The hood covers a pool robot's suction chamber, and lifts off for emptying the filter. Datum: robot's centre, floor z = 0.
- Foam 4 mm thick, 352 x 214 mm outside and 9 mm wide, lies on the hull's roof at z = 196; squeeze it to 3 mm.
- The filter well in the roof spans x = ±53. The hull's end noses top out at z = 174.
- Two outlet stacks, 78 mm across, hang by 80 mm shoulders at z = 277, x = ±88. Impellers run in them with 1.5 mm clearance.
- A lifting loop screws on at x = ±37.5, z = 277, and carries 250 N.
- Four latch inserts, 40.2 mm wide, sit in the ends at y = ±88. Two 3.5 mm tapping screws draw each up against z = 152, at x = ±190 and 27 mm to either side of its middle.
- Wheel backs stand at y = ±130; side covers below reach z = 147.7.
- End frames below reach z = 74, with a rounded tab in the middle up to z = 83. At y = ±88 their latch cheeks, 40 mm across each pair, rise through the hood's ends to z = 105.
- The hull's sides below the roof lean 1° and stand at y = ±107.2 at z = 183.
- The filter stands loose in the well, its cover at z = 224, with a grip in the middle up to z = 240; the hood keeps it down.
- A magnet of 25 x 10 x 6 mm is glued inside the +y flank at x = -144, z = 158. It closes a reed switch in the hull, so that lifting the hood stops the impellers before their blades are bare.
- The robot charges through the hood's -x end: a coil 64 mm across sits in the nose behind it, at z = 137.

Suction is 0.1 bar, about 700 N. Trapped air must escape. Sun, pool water. 2,000 a year.

At this volume one large moulding pays, and ASA stands the sun. The wall is 3 mm, but the flanks are sunk under their rims and thin downward, to 2 mm at their lower edge and 1.2 mm at the outer corners of the arches. A level seat at z = 199 squeezes the foam to 3 mm.

Foam alone would not carry 700 N. Ribs over the noses and posts over the roof stop 0.25 mm short of the hull, so the suction closes that gap and then rests on plastic. Further ribs reach into the filter well with 0.3 mm of play at each end. They centre the stacks lengthwise, well inside the impellers' 1.5 mm.

Four ribs under the top stiffen it where the loop pulls. The end slots are 40.6 mm wide for the inserts. The flanks end at z = 149, just above the side covers, and stay within y = ±128, inside the wheels. Once suction has drawn the hood down by 0.25 mm, over 1 mm is left above the covers. With an edge at z = 148 it would be under 0.2 mm, which is less than the mouldings vary, and the hood might rest on the covers instead of its stops.

Five 4 mm holes in the top and six slots of 12 x 2 mm lower down let the air out. The edges of the wheel arches lean 3°, so the mould's halves can shut along them without slides. The round charging faces lie 0.2 mm behind the flat of the ends, and stand out only above it, where the ends round off, so the upper half lifts clear of them. If they stood 0.2 mm proud of the ends, their lower edges would catch in it.

The part in build123d (millimetres):

```python
"""Hood."""

import functools
import math
from build123d import *

AXLE_X, AXLE_Z = 138, 92
CORNER_R, ROOT_R, SHUT_OFF = 1.5, 0.8, 3  # mouldings: inside corners between walls, roots of ribs, and the lean of edges along which the mould's halves shut
HOOD_X, HOOD_Y, HOOD_WALL, HOOD_DRAFT = 207, 128, 3, 1
HEM_Z, SKIRT_Z, SHOULDER_Z, STEP_Z, CROWN_Z, TURRET_Z = 75, 149, 183, 202, 251, 277  # the skirt stays clear of the side covers, also under suction
END_R, EDGE_R, ARCH_R = 42, 8, 64
CAMBER_R, SHOULDER_RISE, STEP_RISE = 1720, 8, 10  # shoulder and step rise from their ends to the middle
BEAD_W, BEAD_H = 11, 1.3  # the rounded rim of each flank
STEP_X, STEP_Y, STEP_R = 182, 114, 28
TOP_X, TOP_Y, TOP_R, TOP_DRAFT, TOP_EDGE_R = 175, 107, 32, 7, 19
CROWN_END, CROWN_SIDE, CROWN_CORNER = 8, 2, 9  # how far the top falls towards the step's ends, its sides, and across its ends
TURBINE_X, TURRET_R = 88, 46
PAD_Z, PAD_R = 137, 42
HEM_NOTCH_R, HEM_NOTCH_H = 14, 9
LATCH_Y, SLOT_X, SLOT_W = 88, 184.5, 40.6
EAR_X = 190
EAR_Y = 27
EAR_Z = 152
POST_X, POST_Y, STOP_GAP, HOOD_PLAY_X, HOOD_PLAY_Y = 60, 52, 0.25, 0.3, 0.5  # the hood's stops and centring ribs
VENT_D, VENT_Y, VENT_XS = 4, 31, (-52, -37.5, 0, 37.5, 52)  # let the air out of the turret, one on each side of every rib
STEP_VENT, STEP_VENT_Y, STEP_VENT_XS = (12, 2), 108.4, (-100, 0, 100)  # and out of the step
KEY_MAGNET, KEY_MAGNET_X, KEY_MAGNET_Z = (25, 10, 6), -144, 158  # closes the reed switch while the hood is on
SHROUD_D = 78
LOOP_SCREW_X = 37.5
LEDGE_Z = 146
ROOF_Z = 196
UPPER_Y = 108
NOSE_X = 198
NOSE_TOP_Z = 174
WELL_X = 53
WELL_Y = 84
CLEAR_D = 4.6
SMALL_PILOT_D = 2.8
RIB_T = 2.4
BASKET_X = 47
BASKET_TOP_Z = 222
BASKET_WALL = 2
UP = (Align.CENTER, Align.CENTER, Align.MIN)
CUT = Mode.SUBTRACT


def lean(height, draft):
    """How far a wall of this height leans at this draft."""
    return abs(height) * math.tan(math.radians(draft))


def slab(x, y, r, z0, z1, draft):
    """A block that reaches to +-x and +-y at z0, with corners of radius r, and narrows towards z1."""
    with BuildPart() as block:
        with BuildSketch(Plane((0, 0, z0), x_dir=(1, 0, 0), z_dir=(0, 0, z1 - z0))):
            if r:
                RectangleRounded(2 * x, 2 * y, r)
            else:
                Rectangle(2 * x, 2 * y)
        extrude(amount=abs(z1 - z0), taper=draft)
    return block.part


def peg(d, z0, z1, draft=0.6):
    """A round boss or core pin, d across at z0, that narrows towards z1."""
    with BuildPart() as pin:
        with BuildSketch(Plane.XZ):
            Polygon((0, z0), (d / 2, z0), (d / 2 - lean(z1 - z0, draft), z1), (0, z1), align=None)
        revolve(axis=Axis.Z)
    return pin.part


def rib(a, b, z0, z1, t=RIB_T, draft=0.6):
    """A drafted rib from point a to point b, t thick at its root z0."""
    middle = Location(((a[0] + b[0]) / 2, (a[1] + b[1]) / 2, 0), math.degrees(math.atan2(b[1] - a[1], b[0] - a[0])))
    return slab(math.dist(a, b) / 2, t / 2, 0, z0, z1, draft).moved(middle)


def inside_corners(part, longer=0):
    """The edges, longer than this, in which two faces of a part meet at a sharp inside corner."""
    sides = {}
    for face in part.faces():
        for edge in face.edges():
            sides.setdefault(edge, []).append((face, edge))
    corners = ShapeList()
    for (first, edge), (second, _) in (pair for pair in sides.values() if len(pair) == 2):
        if edge.length > longer and first.normal_at(edge @ 0.5).cross(second.normal_at(edge @ 0.5)).dot(edge % 0.5) < -0.4:
            corners.append(edge)
    return corners


@functools.cache
def hood_top(w):
    """The crowned top of the hood, w inside its skin."""
    with BuildPart() as crown:
        for x, drop, fall in ((-STEP_X, CROWN_END, CROWN_CORNER), (0, 0, CROWN_SIDE), (STEP_X, CROWN_END, CROWN_CORNER)):
            with BuildSketch(Plane.YZ.offset(x)):
                with BuildLine():
                    ridge = CROWN_Z - w - drop
                    Bezier((-STEP_Y, ridge - fall), (0, ridge + fall), (STEP_Y, ridge - fall))
                    Polyline((STEP_Y, ridge - fall), (STEP_Y, SHOULDER_Z), (-STEP_Y, SHOULDER_Z), (-STEP_Y, ridge - fall))
                make_face()
        loft()
    with BuildPart() as top:
        add(slab(TOP_X - w, TOP_Y - w, TOP_R - w, STEP_Z - 4, CROWN_Z + 5, TOP_DRAFT))
        add(crown.part, mode=Mode.INTERSECT)
        fillet(top.faces().sort_by(Axis.Z)[-1].edges(), TOP_EDGE_R - w)
    return top.part


def camber(top, w):
    """What lies w under an arch along the hood whose crest is at top."""
    reach, r = HOOD_X + 1, CAMBER_R - w
    ends = top - CAMBER_R + math.sqrt(r * r - reach * reach)
    with BuildPart() as arch:
        with BuildSketch(Plane.XZ):
            with BuildLine():
                ThreePointArc((-reach, ends), (0, top - w), (reach, ends))
                Polyline((reach, ends), (reach, 0), (-reach, 0), (-reach, ends))
            make_face()
        extrude(amount=2 * HOOD_Y, both=True)
    return arch.part


def hood_flanks(w, half, draft=HOOD_DRAFT):
    """The lower hood with its arched shoulder and rounded ends, w inside its skin and this far to each side."""
    upright = SHOULDER_Z - END_R - HEM_Z
    with BuildPart() as body:
        add(slab(HOOD_X - w + lean(upright, draft) - lean(upright, HOOD_DRAFT), half, 0, HEM_Z, STEP_Z, draft))
        add(camber(SHOULDER_Z + SHOULDER_RISE, w), mode=Mode.INTERSECT)
        shoulder = body.faces().sort_by(Axis.Z)[-1].edges().sort_by(Axis.X)
        fillet([shoulder[0], shoulder[-1]], END_R - w)
    return body.part


@functools.cache
def hood_body(w):
    """The hood as a solid, w inside its skin."""
    with BuildPart() as pads:  # flat round charging faces, just behind the ends, so that no lower edge catches in the mould
        with Locations((0, 0, PAD_Z)):
            Cylinder(PAD_R - w, 2 * HOOD_X + 2, rotation=(0, 90, 0))
        add(slab(HOOD_X - w - 0.2, HOOD_Y, 0, HEM_Z, SHOULDER_Z, HOOD_DRAFT), mode=Mode.INTERSECT)
        if w:
            fillet(pads.edges().filter_by(GeomType.LINE, reverse=True), CORNER_R)
    with BuildPart() as step:
        add(slab(STEP_X - w, STEP_Y - w, STEP_R - w, SHOULDER_Z - 14, CROWN_Z, 1.5))
        add(camber(STEP_Z + STEP_RISE, w), mode=Mode.INTERSECT)
        fillet(step.faces().sort_by(Axis.Z)[-1].edges(), 0.5 if w else 2.5)
    with BuildPart() as turret:
        for z in (CROWN_Z - 14, TURRET_Z - w):
            with BuildSketch(Plane.XY.offset(z)):
                SlotCenterToCenter(2 * TURBINE_X, 2 * (TURRET_R - w - lean(z - CROWN_Z + 14, 1.5)))
        loft(ruled=True)
        fillet(turret.faces().sort_by(Axis.Z)[-1].edges(), CORNER_R if w else 2.5)
    with BuildPart() as body:
        add(hood_flanks(w, HOOD_Y - w * (1 + BEAD_H / HOOD_WALL)))
        flanks = body.faces().sort_by(Axis.Y)
        fillet([e for f in (flanks[0], flanks[-1]) for e in f.edges() if e.center().Z > HEM_Z + 1], EDGE_R - w)
        add([step.part, hood_top(w), turret.part])
        if not w:
            fillet(inside_corners(body.part), CORNER_R)
        add(pads.part)
    return body.part


def hood_panels():
    """What is sunk into each flank under its rim; it is drafted downward."""
    face = HOOD_Y - lean(SHOULDER_Z - HEM_Z, HOOD_DRAFT) - BEAD_H
    with BuildPart() as panels:
        add(hood_flanks(BEAD_W, 2 * HOOD_Y, SHUT_OFF))
        add(slab(2 * HOOD_X, face, 0, SHOULDER_Z, HEM_Z, 0.6), mode=CUT)
    return panels.part


def step_vents():
    with BuildPart() as vents:
        with Locations([(x, s * STEP_VENT_Y) for x in STEP_VENT_XS for s in (-1, 1)]):
            add(slab(STEP_VENT[0] / 2, STEP_VENT[1] / 2, 0, STEP_Z + STEP_RISE + 1, STEP_Z + 1, 0.6))
    return vents.part


def hood_openings():
    """What is cut from the hood's rim: arches over wheels and side blocks, and a notch at each end."""
    foot = AXLE_X + ARCH_R + 1
    reach = foot - lean(SKIRT_Z - HEM_Z + 1, SHUT_OFF)
    with BuildPart() as openings:
        with BuildSketch(Plane.XZ):
            with BuildLine():
                FilletPolyline((-foot, HEM_Z - 1), (-reach, SKIRT_Z), (reach, SKIRT_Z), (foot, HEM_Z - 1), radius=SKIRT_Z - AXLE_Z)
                Line((-foot, HEM_Z - 1), (foot, HEM_Z - 1))
            make_face()
        extrude(amount=2 * HOOD_Y, both=True)
        with BuildSketch(Plane.YZ):
            with Locations((0, HEM_Z + HEM_NOTCH_H - HEM_NOTCH_R)):
                Circle(HEM_NOTCH_R)
        extrude(amount=2 * HOOD_X, both=True)
    return openings.part


def latch_slots():
    """Two slots in each end of the hood, for inserts and latches."""
    grow = lean(SHOULDER_Z - HEM_Z, 0.6)
    with BuildPart() as slots:
        with Locations([(e * (SLOT_X + SLOT_W / 2), s * LATCH_Y) for e in (-1, 1) for s in (-1, 1)]):
            add(slab(SLOT_W / 2 + grow, SLOT_W / 2 + grow, 0, HEM_Z - 1, SHOULDER_Z, 0.6))
    return slots.part


inside, seat = TURRET_Z - HOOD_WALL, STEP_Z - HOOD_WALL
with BuildPart() as fittings:
    add(slab(TOP_X + 0.2, TOP_Y + 0.2, TOP_R, STEP_Z + STEP_RISE, seat, 0.6))  # level seat of the gasket
    add(hood_top(HOOD_WALL), mode=CUT)
    with Locations([(e * EAR_X, s * LATCH_Y + k * EAR_Y) for e in (-1, 1) for s in (-1, 1) for k in (-1, 1)]) as ears:
        add(peg(7.5, SHOULDER_Z, EAR_Z))
    for x in (-45, -30, 30, 45):  # ribs that carry the lifting loop
        add(rib((x, -TURRET_R), (x, TURRET_R), inside + 1, inside - 14, 1.9))
    for y in (-60, 60):  # fingers that keep the filter down
        add(rib((-14, y), (14, y), CROWN_Z, BASKET_TOP_Z + BASKET_WALL + 0.5, 2))
    for e in (-1, 1):  # the suction, some 700 N, draws the hood down onto stops on the noses and posts on the roof
        add(rib((e * (STEP_X - 1), 0), (e * (NOSE_X - 5), 0), NOSE_TOP_Z + 4, NOSE_TOP_Z + STOP_GAP))
        x = KEY_MAGNET_X + e * (KEY_MAGNET[0] / 2 + 1.2)  # the magnet's seat
        add(rib((x, HOOD_Y - 10), (x, HOOD_Y), SHOULDER_Z + 2, KEY_MAGNET_Z - KEY_MAGNET[1] / 2, 2))
        for s in (-1, 1):
            add([rib((e * (BASKET_X + 2), s * POST_Y), (e * (POST_X + 4), s * POST_Y), CROWN_Z, ROOF_Z + STOP_GAP, 2.8),
                 rib((e * POST_X, s * POST_Y - 8), (e * POST_X, s * POST_Y + 8), CROWN_Z, ROOF_Z + STOP_GAP)])
            x = WELL_X - HOOD_PLAY_X + lean(CROWN_Z - ROOF_Z, 0.6)  # the stacks are centred lengthwise in the well, and across on the hull beside them
            add(rib((e * (BASKET_X + 2), s * POST_Y), (e * x, s * POST_Y), CROWN_Z, ROOF_Z - 9, 2.8))
            y = UPPER_Y - lean(SHOULDER_Z - LEDGE_Z + 6, 1) - lean(STEP_Z + STEP_RISE - SHOULDER_Z, 0.6) + HOOD_PLAY_Y
            add(rib((e * TURBINE_X, s * y), (e * TURBINE_X, s * STEP_Y), STEP_Z + STEP_RISE, SHOULDER_Z, 2))
    add(hood_body(HOOD_WALL / 2), mode=Mode.INTERSECT)
with BuildPart() as hood:
    add(hood_body(0))
    add(hood_body(HOOD_WALL), mode=CUT)
    add(fittings.part)
    roots = inside_corners(hood.part).filter_by_position(Axis.X, -TURBINE_X, TURBINE_X).filter_by_position(Axis.Y, -WELL_Y, WELL_Y)
    fillet(roots.filter_by_position(Axis.Z, STEP_Z, TURRET_Z), ROOT_R)
    add([hood_panels(), hood_openings(), latch_slots(), step_vents()], mode=CUT)
    with Locations((-TURBINE_X, 0, inside - 0.1), (TURBINE_X, 0, inside - 0.1)):
        Cylinder(SHROUD_D / 2 + 0.1, 2 * HOOD_WALL, align=UP, mode=CUT)
    with Locations((-LOOP_SCREW_X, 0, TURRET_Z), (LOOP_SCREW_X, 0, TURRET_Z)):
        Hole(CLEAR_D / 2, HOOD_WALL + 1)
    with Locations([(x, VENT_Y, TURRET_Z) for x in VENT_XS]):
        Hole(VENT_D / 2, HOOD_WALL + 1)
    with Locations([place * Pos(Z=EAR_Z) for place in ears.locations]):
        add(peg(SMALL_PILOT_D + 0.1, 0, 16), mode=CUT)

result = hood.part
```
